- Outer half of the cover on a robot's elbow link; it comes off to reach a circuit board. 100 a year.
- Datum: the tube's axis (z) at the height of the elbow axis, which runs along y at x = 82.5.
- Next link's cover: 110 across, seam at z = −123. At y = 0 the other link's barrel, 109 across, turns about the elbow axis on the −y side. The elbow bends from 7° to 176° off straight; near straight, the other link's neck comes down beside this one's on that side. Inside each seam a ring, 102 across, covers the gap.
- Frame: M3 at x = −13, y = ±47, z = −107, facing −x; one more on a flat 43 mm from the elbow axis, at y = 26, leaning 22.5° from +z toward −x.
- Inner half: meets this one at x = 0 up to z = −72, then along a 50 mm arc and a line at 64° to z. Joining screws at (2, ±48, −58) and (126, 13, 20).
- The board's plugs end at y = 96, with bending leads behind them.
- A cable holder is strapped round the tube at z = −95.
- Painted; no money for moulds.

One hundred a year do not pay for a mould, so this half is printed in ASA with a 2.4 mm wall, and painted.

The slanted parting passes within 1 mm of the elbow axis. Neither half then wraps round the barrel, and this one lifts straight off. The crowned end of the barrel belongs wholly to this half, so no joint line crosses it, and removing the half bares the board. A crown that peaked at y = 106 would leave about 7 mm inside for the bending leads. But its lower rim would reach in to y = 95: on the way off it would catch the plugs by 1 mm and drag the leads, which stand about 5 mm above them. So the crown peaks at y = 113, and its rim, at y = 102, passes about 1 mm over the leads. The inner half's barrel wall has to rise by the same 7 mm to meet this seam, which is asked of its designer.

Toward the other link the wall is cut back to a radius of 56.5 mm, about 2 mm clear of its turning barrel.

The frame's screws stand in 9 mm bosses that reach down to it, so tightening them does not bend the thin wall. Where a boss runs along a wall, a web ties it there. The barrel's screw lies well below the surface, and a shallow cone leads down to it.

CAD program (build123d, mm):

```python
"""Elbow outer shell."""

import math
from bisect import bisect
from functools import cache
from itertools import accumulate
from typing import NamedTuple
from build123d import *

X, Y, Z = Vector(1, 0, 0), Vector(0, 1, 0), Vector(0, 0, 1)
SHOULDER_HEIGHT = 333
UPPER_ARM = 316
ELBOW_OFFSET = 82.5
FOREARM = 384
WRIST_OFFSET = 88
SHOULDER_SEAM = 193  # from axis 2 to the seams of axes 1 and 3
ELBOW_SEAM = UPPER_ARM - SHOULDER_SEAM  # from axis 4 to the seams of axes 3 and 5
FOREARM_SEAM = FOREARM - ELBOW_SEAM  # from axis 6 back to the seam of axis 5
BASE_SEAM = SHOULDER_HEIGHT - SHOULDER_SEAM
CLEAR = {2: 2.4, 2.5: 2.9, 3: 3.4, 4: 4.5, 5: 5.5, 6: 6.6, 8: 9}


class Size(NamedTuple):
    name: str
    face: float  # from the seam to the frame's face, on either side
    d: float  # reducer, housing flange and torque flange
    pilot: float
    circle: float  # screw circle in the frames
    m: float
    screws: int
    seat_screw: float  # length of those through reducer and housing
    rim_screw: float  # length of those through the torque flange's rim
    hub_circle: float
    hub_m: float
    hub_count: int
    hub_screw: float
    flange: float  # thickness of the housing's flange
    web: float  # thickness of the torque flange
    slot: float  # radius of the slots between its spokes
    gear: float  # pitch diameter of the strain wave gear
    stator: float  # its outside diameter
    bore: float  # and its bore
    stack: float
    brake: float  # length of the brake
    mount_screw: float
    collar: float  # depth of the frame's collar
    hold_screw: float  # length of the two that keep reducer and housing together out of the frame
    longer: float = 0  # how far a long cup moves motor and output away from the seam

    @property
    def kin(self):  # the size whose bearing plate, brake and torque flange it has
        return LARGE if self.longer else self

    @property
    def gear_flange(self):  # where the seat screws bear
        return GEAR_FLANGE + self.longer

    @property
    def gear_back(self):  # where the cup meets the output
        return GEAR_BACK + self.longer

    @property
    def hold_seat(self):  # where the holding screws bear
        return self.hold_screw - self.face + 0.5

    @property
    def front(self):  # front of the housing
        return self.flange - self.face

    @property
    def output(self):  # output face of the reducer
        return self.face - self.web

    @property
    def stack_top(self):
        return self.front - 10

    @property
    def floor(self):  # inside of the housing's rear wall
        return self.stack_top - self.stack - 5

    @property
    def back(self):  # back of the housing
        return self.floor - REAR_WALL

    @property
    def mount(self):  # where the board mount stands on the brake
        return self.back - self.brake

    @property
    def board(self):  # underside of the drive board
        return self.mount - MOUNT_HEIGHT


LARGE = Size("Large", 21, 85, 70, 77, 4, 8, 30, 16, 34, 6, 8, 16, 4, 8, 28, 63, 60, 42, 20, 12, 20, 15, 20)
SMALL = Size("Small", 17, 70, 58, 64, 3, 6, 25, 12, 28, 4, 6, 12, 3, 6, 22, 43, 50, 31, 13, 8, 16, 12, 16)
GEAR_FLANGE = 1
GEAR_BACK = -0.5
REAR_WALL = 4
MOUNT_HEIGHT = 11
TUBE_R = 55
WALL = 2.4
GAP = 0.4
ELBOW_CAP = 113
SADDLE = 1.5  # room between a barrel and the saddle of the other link
ELBOW_HORN = ((4, 11), (34, -19), (62, -40), (62, -75), (95, -75), (95, 0), (30, 30))
SEAM_SCREW, SEAM_SCREW_Y, FOREARM_SEAM_SCREW = 16, 47, 15  # the shells' screws beside a seam
LUG_X = 13
SHELL_BOSS, SHELL_RECESS, SHELL_SEAT, JOIN_SEAT, JOIN_PILOT, JOIN_DEPTH, PAINT = 9, 6.6, 2.5, 4.5, 2.3, 10, 0.04
SLEEVE_D = 5
SLEEVE_DEPTH = 1.5
SLEEVE_PLAY = 0.3
SLEEVE_SLOT = 6.6
SHOULDER_JOINS = ((-48, -137), (97, -65), (50, -137), (14, -48), (20, 47.5))  # screws between the halves (y, z); the first two have sleeves
FOREARM_JOINS = ((-28, -195), (106, 36), (75, -180))
WRIST_JOINS = ((35, 63), (-35, 28), (-27, 62))  # (x, z)
ELBOW_BALL = -58
ELBOW_CAP_SEAM = ((0, 101.5), (43, 101.5), (58, 113))  # (r, y); the crown's rim passes over the board's leads as the half comes off
ELBOW_PART_Z, ELBOW_PART_R, ELBOW_PART_TURN = -72, 50, 64  # the elbow's halves part along a line, an arc and a line
BARREL_SCREW_ANGLE, BARREL_SCREW_Y, BARREL_FLAT, BARREL_DISH = 112.5, 26, 43, (6, 24)  # the dish round that screw: its point over the flat, and its slope in degrees


def rod(a, b, r, r_end=None):
    """Round bar with ball ends from a to b."""
    (i, j, k), span, taper = [q - p for p, q in zip(a, b)], math.dist(a, b) ** 2 or 1, (r_end or r) - r

    def form(p):
        x, y, z = p[0] - a[0], p[1] - a[1], p[2] - a[2]
        t = min(max((x * i + y * j + z * k) / span, 0), 1)
        far = math.hypot(x := x - t * i, y := y - t * j, z := z - t * k) or 1e-9
        return far - r - t * taper, (x / far, y / far, z / far)
    return form


def ball(at, r):
    return rod(at, at, r)


def flat(at, normal):
    """All that lies behind a plane."""
    i, j, k = Vector(normal).normalized()
    return lambda p: ((p[0] - at[0]) * i + (p[1] - at[1]) * j + (p[2] - at[2]) * k, (i, j, k))


def hollow(form):
    def other(p):
        far, (i, j, k) = form(p)
        return -far, (-i, -j, -k)
    return other


def joined(one, two, radius):
    """Both forms, with a fillet in the corner between them."""
    def form(p):
        (a, m), (b, n) = one(p), two(p)
        u, v, c = radius - a, radius - b, max(m[0] * n[0] + m[1] * n[1] + m[2] * n[2], -0.95)
        if u <= c * v or v <= c * u or c > 0.99999:
            return (a, m) if a < b else (b, n)
        out = [((u - c * v) * i + (v - c * u) * j) / (1 - c * c) for i, j in zip(m, n)]
        far = math.sqrt((u * u + v * v - 2 * c * u * v) / (1 - c * c))
        return radius - far, [w / far for w in out]
    return form


def trimmed(one, two, radius):
    """What both forms share, with its edge rounded."""
    return hollow(joined(hollow(one), hollow(two), radius))


def barrel(x, r, back, cap, crown, edge, r_cap=None):
    """Joint barrel along y at x, from its flat back to a crowned cap."""
    tube = trimmed(rod((x, back, 0), (x, cap, 0), r, r_cap), flat((0, back, 0), (0, -1, 0)), 14)
    return trimmed(tube, ball((x, cap - crown, 0), crown), edge)


def onto(form, p, inset):
    """The nearest point that lies inset under the form's face."""
    for _ in range(4):
        far, (i, j, k) = form(p)
        far += inset
        p = (p[0] - far * i, p[1] - far * j, p[2] - far * k)
        if abs(far) < 0.15:
            break
    return p


def met(form, start, ray, inset=0, reach=1):
    """Where a ray from inside meets the form's face."""
    for _ in range(25):
        far = form(point := [c + reach * w for c, w in zip(start, ray)])[0] + inset
        reach -= max(far, -15)
        if abs(far) < 0.1:
            break
    return onto(form, point, inset)


def evened(points, count):
    """So many points at even steps along a chain of points."""
    run = [0, *accumulate(math.dist(a, b) for a, b in zip(points, points[1:]))]
    spots = [(min(bisect(run, s := run[-1] * k / (count - 1)), len(points) - 1), s) for k in range(count)]
    return [[u + (v - u) * (s - run[i - 1]) / (run[i] - run[i - 1] or 1) for u, v in zip(points[i - 1], points[i])] for i, s in spots]


def section(form, centre, axis, side, cone, inset, count):
    """The points where a cone of rays about the axis meets the form's face."""
    plane, out, on = Plane(centre, x_dir=side - axis * side.dot(axis), z_dir=axis), math.sin(math.radians(cone)), math.cos(math.radians(cone))
    start, ways = tuple(centre), list(zip(plane.x_dir, plane.y_dir, axis))
    turns = [2 * math.pi * k / count for k in range(count)]
    return [met(form, start, [(u * math.cos(t) + v * math.sin(t)) * out + w * on for u, v, w in ways], inset) for t in turns]


def sections(form, spine, side, inset=0, closed=True, rings=48, count=56):
    """Even sections of a form along a spine of (point, direction) stations; a closed one ends in a dome."""
    net, stations, side = [], [(Vector(at), Vector(way).normalized()) for at, way in spine], Vector(side)
    for (a, m), (b, n) in zip(stations, stations[1:]):
        many = math.ceil(((b - a).length + m.get_angle(n)) / 12)
        net += [section(form, a + (b - a) * (k / many), (m + (n - m) * (k / many)).normalized(), side, 90, inset, count) for k in range(many)]
    net += [section(form, *stations[-1], side, cone, inset, count) for cone in (range(90, 1, -11) if closed else [90])]
    for _ in range(3):
        net = [[onto(form, p, inset) for p in ring] for ring in zip(*(evened(line, rings) for line in zip(*net)))]
        net = [[onto(form, p, inset) for p in evened([*ring, ring[0]], count + 1)[:-1]] for ring in net]
    net = [[Vector(p) for p in ring] for ring in net]
    for k in (0, -1):  # the end sections are flat
        middle = sum(net[k], Vector()) / count
        normal = (net[k][0] - middle).cross(net[k][count // 4] - middle).normalized()
        net[k] = [p - normal * (p - middle).dot(normal) for p in net[k]]
    return net


def lofted(*form, **how):
    """A smooth solid through the sections. Each is a spline that ends where it starts; periodic ones would be cut up by the loft."""
    return Solid.make_loft([Wire([Edge.make_spline([*ring, ring[0]], parameters=list(range(len(ring) + 1)))]) for ring in sections(*form, **how)])


ELBOW_SKIN = (joined(joined(rod((0, 0, -300), (0, 0, ELBOW_BALL), TUBE_R), rod((8, 4, -52), (ELBOW_OFFSET, 26, 0), 44), 25),
                     barrel(ELBOW_OFFSET, TUBE_R + 1, -22, ELBOW_CAP, 130, 12, 48), 20),
              [((0, 0, -ELBOW_SEAM - 4), Z), ((0, 0, -105), Z), ((10, 8, -58), (0.5, 0, 0.87)), ((75, 42, -5), (0.83, 0, 0.56))], Y)


def chamfered(points):
    """An outline's points; a third number breaks that corner."""
    out = []
    for before, (*at, last), after in zip(points[-1:] + points[:-1], [(*p, 0)[:3] for p in points], points[1:] + points[:1]):
        out += [tuple(a + (b - a) * last / math.dist(at, to[:2]) for a, b in zip(at, to)) for to in ((before, after) if last else (after,))]
    return out


def half_section(points, plane=Plane.XY):
    """A sketch of (r, z) points, to be revolved about the plane's z."""
    return Face(Wire.make_polygon([plane.from_local_coords((r, 0, z)) for r, z in chamfered(list(points))]))


def pins(points, d, z0, z1, plane=Plane.XY):
    """Cylinders along the plane's z, between two heights."""
    return [Solid.make_cylinder(d / 2, abs(z1 - z0), Plane(plane.from_local_coords((x, y, min(z0, z1))), plane.x_dir, plane.z_dir)) for x, y in points]


MIDDLE = [(0, 0)]


def mouth(at, out):
    """Where a joint meets a link: origin in the seam, z out of the link."""
    return Plane(at, x_dir=X, z_dir=out)


BASE_MOUTH = mouth((0, 0, BASE_SEAM), Z)
SHOULDER_END = mouth((0, 0, -SHOULDER_SEAM), -Z)
ELBOW_END, ELBOW_SIDE = mouth((0, 0, -ELBOW_SEAM), -Z), mouth((ELBOW_OFFSET, 0, 0), -Y)
FOREARM_END = mouth((0, 0, -FOREARM_SEAM), -Z)


def seam_screws(end, depth=SEAM_SCREW):
    """Planes on the lugs' sides, z outward, one for each shell screw beside a seam."""
    return [Plane(end.from_local_coords((side * LUG_X, y, -depth)), x_dir=Y, z_dir=X * side) for side in (1, -1) for y in (SEAM_SCREW_Y, -SEAM_SCREW_Y)]


BARREL_SCREW = Plane(ELBOW_SIDE.origin + Y * BARREL_SCREW_Y, x_dir=Y, z_dir=X.rotate(Axis.Y, -BARREL_SCREW_ANGLE)).offset(BARREL_FLAT)
WRIST_BACK = SMALL.face + SMALL.collar
WRIST_SCREWS = [Plane((WRIST_OFFSET, WRIST_BACK, side * SMALL.circle / 2), x_dir=X, z_dir=Y) for side in (1, -1)]


def solid_of(points, plane):
    return Solid.revolve(half_section(points, plane), 360, Axis(plane.origin, plane.z_dir))


def shell(skin, end, side, barrel_r, fixings, joins, horn=(), back=GAP, ribs=(), opening=None, sleeves=2, **how):
    """A link's whole shell. fixings: planes where it is screwed to its frame; joins: planes where its halves are screwed together;
    horn: an outline (x, z) that is cut from the saddle's tips, so that the other link passes; opening: the diameter of the barrel's mouth."""
    def saddle_room(grown):
        with BuildSketch(Plane.XZ.offset(-back - grown)) as outline:
            with Locations((side.origin.X, 0)):
                Circle(barrel_r + SADDLE + grown)
            if horn:
                add(Face(Wire.make_polygon(horn).offset_2d(grown, Kind.INTERSECTION) if grown else Wire.make_polygon(horn)))
        return [Solid.extrude(face, Y * -80) for face in outline.sketch.faces()]

    with BuildPart() as room:
        add(lofted(*skin, inset=WALL, **how))
        add(saddle_room(WALL), mode=Mode.SUBTRACT)
        add([*bosses(skin[0], fixings, joins), *ribs], mode=Mode.SUBTRACT)
    with BuildPart() as whole:
        add(lofted(*skin, **how))
        add([*saddle_room(0), *pins(MIDDLE, 3 * TUBE_R, -GAP, 20, end)], mode=Mode.SUBTRACT)
        add(room.part, mode=Mode.SUBTRACT)
        add([*pins(MIDDLE, opening or 2 * (barrel_r - WALL - 0.8), 0, -back - WALL - 1, side), *screw_ways(skin[0], fixings, joins, sleeves)], mode=Mode.SUBTRACT)
    return whole.part


def toward_wall(form, at):
    """A screw's plane with its x toward the wall that it runs along; None if it stands square to the wall."""
    normal = Vector(form(tuple(at.origin))[1])
    return Plane(at.origin, normal - at.z_dir * normal.dot(at.z_dir), at.z_dir) if normal.dot(at.z_dir) < 0.6 else None


def bosses(form, fixings, joins):
    """Each has a web to the wall that it runs along."""
    def boss(at, foot):
        side = toward_wall(form, at)
        with BuildSketch((side or at).offset(foot)) as outline:
            SlotCenterPoint((5, 0), (10, 0), SHELL_BOSS) if side else Circle(SHELL_BOSS / 2)
        return Solid.extrude(outline.sketch.face(), at.z_dir * 80)
    return [boss(at, PAINT) for at in fixings] + [boss(at, -JOIN_DEPTH - 1.5) for at in joins]


def screw_ways(form, fixings, joins, sleeves=0):
    def way(at, seat, tail):
        r, side = SHELL_RECESS / 2, toward_wall(form, at)
        hole = solid_of([(0, 70), (r, 70), (r, seat - PAINT), (CLEAR[3] / 2, seat - PAINT), *tail], at)
        if not side:
            return hole
        lip = next(z / 4 for z in range(280) if form(tuple(side.from_local_coords((r, 0, z / 4))))[0] > 0) - 2.5  # the recess's lip is blunt
        with BuildSketch(Plane(side.from_local_coords((0, 0, lip + 15)), side.z_dir, side.x_dir)) as notch:
            SlotOverall(30, SHELL_RECESS - 0.4)
        return hole.fuse(Solid.extrude(notch.sketch.face(), side.x_dir * 10))

    def slot(at):  # the second sleeve stands in a slot that points at the first
        with BuildSketch(Plane(at.offset(0.2).origin, at.origin - joins[0].origin, at.z_dir)) as outline:
            SlotOverall(SLEEVE_SLOT, 2 * loose + 0.1)
        return Solid.extrude(outline.sketch.face(), at.z_dir * (floor - 0.3))

    pilot, loose, floor = [(JOIN_PILOT / 2, -JOIN_DEPTH), (0, -JOIN_DEPTH)], (SLEEVE_D + SLEEVE_PLAY) / 2, -SLEEVE_DEPTH - SLEEVE_PLAY
    sleeve = [(CLEAR[3] / 2, SLEEVE_DEPTH), (SLEEVE_D / 2, SLEEVE_DEPTH), (SLEEVE_D / 2, 0.3), (loose, 0.1), (loose, floor), (JOIN_PILOT / 2, floor)]
    return ([way(at, SHELL_SEAT, [(CLEAR[3] / 2, -1), (0, -1)]) for at in fixings] + [way(at, JOIN_SEAT, sleeve + pilot) for at in joins[:sleeves]]
            + [way(at, JOIN_SEAT, [(CLEAR[3] / 2, -1), (JOIN_PILOT / 2, -1.5), *pilot]) for at in joins[sleeves:]] + [slot(at) for at in joins[1:sleeves]])


def across(places, side=X):
    return [Plane((0, y, z), x_dir=Y, z_dir=side) for y, z in places]


ELBOW_SLANT = Z.rotate(Axis.Y, ELBOW_PART_TURN)  # the parting's way through the barrel
ELBOW_LIFT = ELBOW_SLANT.cross(Y)  # the way in which the outer half comes off
ELBOW_BEND = Vector(ELBOW_PART_R, 0, ELBOW_PART_Z) + ELBOW_LIFT * ELBOW_PART_R
ELBOW_JOINS = [*(Plane((2, y, ELBOW_BALL), x_dir=Y, z_dir=-X) for y in (48, -48)), Plane(ELBOW_BEND + ELBOW_SLANT * 108.5 + Y * 13, x_dir=Y, z_dir=ELBOW_LIFT)]
WRIST_JOIN_PLANES = [Plane((x, GAP, z), x_dir=X, z_dir=-Y) for x, z in WRIST_JOINS]
SHELL_FIXINGS = {"Base": seam_screws(BASE_MOUTH), "Shoulder": seam_screws(SHOULDER_END), "Elbow": [*seam_screws(ELBOW_END), BARREL_SCREW],
                 "Forearm": seam_screws(FOREARM_END, FOREARM_SEAM_SCREW), "Wrist": WRIST_SCREWS}
SHELL_JOINS = {"Shoulder": across(SHOULDER_JOINS[:-1]) + across(SHOULDER_JOINS[-1:], -X), "Elbow": ELBOW_JOINS, "Forearm": across(FOREARM_JOINS), "Wrist": WRIST_JOIN_PLANES}


@cache
def elbow_shell():
    """The screw on its barrel stands in a dish."""
    def dish(under):
        point, rise = BARREL_DISH[0] - under, 15 * math.tan(math.radians(BARREL_DISH[1]))
        return solid_of([(0, point), (15, point + rise), (0, point + rise)], BARREL_SCREW)

    with BuildPart() as whole:
        add(shell(ELBOW_SKIN, ELBOW_END, ELBOW_SIDE, TUBE_R, SHELL_FIXINGS["Elbow"], SHELL_JOINS["Elbow"], ELBOW_HORN, ribs=[dish(WALL)], sleeves=0))
        add(dish(0), mode=Mode.SUBTRACT)
    return whole.part


ON_BED = {"Forearm lower shell": Rot(X=90), "Forearm upper shell": Rot(X=90), "Front box": Rot(Z=90), "Foot cover": Rot(Z=90), "Stand foot": Rot(Z=90)}


@cache
def elbow_parting():
    start, far = Vector(0, 0, ELBOW_PART_Z), ELBOW_BEND + ELBOW_SLANT * 200
    edges = [Edge.make_tangent_arc(start, Z, ELBOW_BEND), *Wire.make_polygon([ELBOW_BEND, far, (far.X, 0, -200), (0, 0, -200), start], close=False).edges()]
    cap = solid_of([*ELBOW_CAP_SEAM, (0, ELBOW_CAP + 10)], Plane(ELBOW_SIDE.origin, x_dir=ELBOW_LIFT, z_dir=Y))  # it goes on with the outer half
    return Solid.extrude(Face(Wire(edges)).translate(Y * -100), Y * (95 + ELBOW_CAP)) - cap


def way(at, direction=Z):
    """A direction of that frame, in the product's."""
    return [round(c, 5) for c in (at * Pos(direction)).position - at.position]


whole = elbow_shell()
parting = elbow_parting()
mode = Mode.SUBTRACT
name = None

turn = ON_BED.get(name, Pos())
with BuildPart() as piece:
    add(turn * whole)
    add(turn * parting, mode=mode)

result = piece.part
```
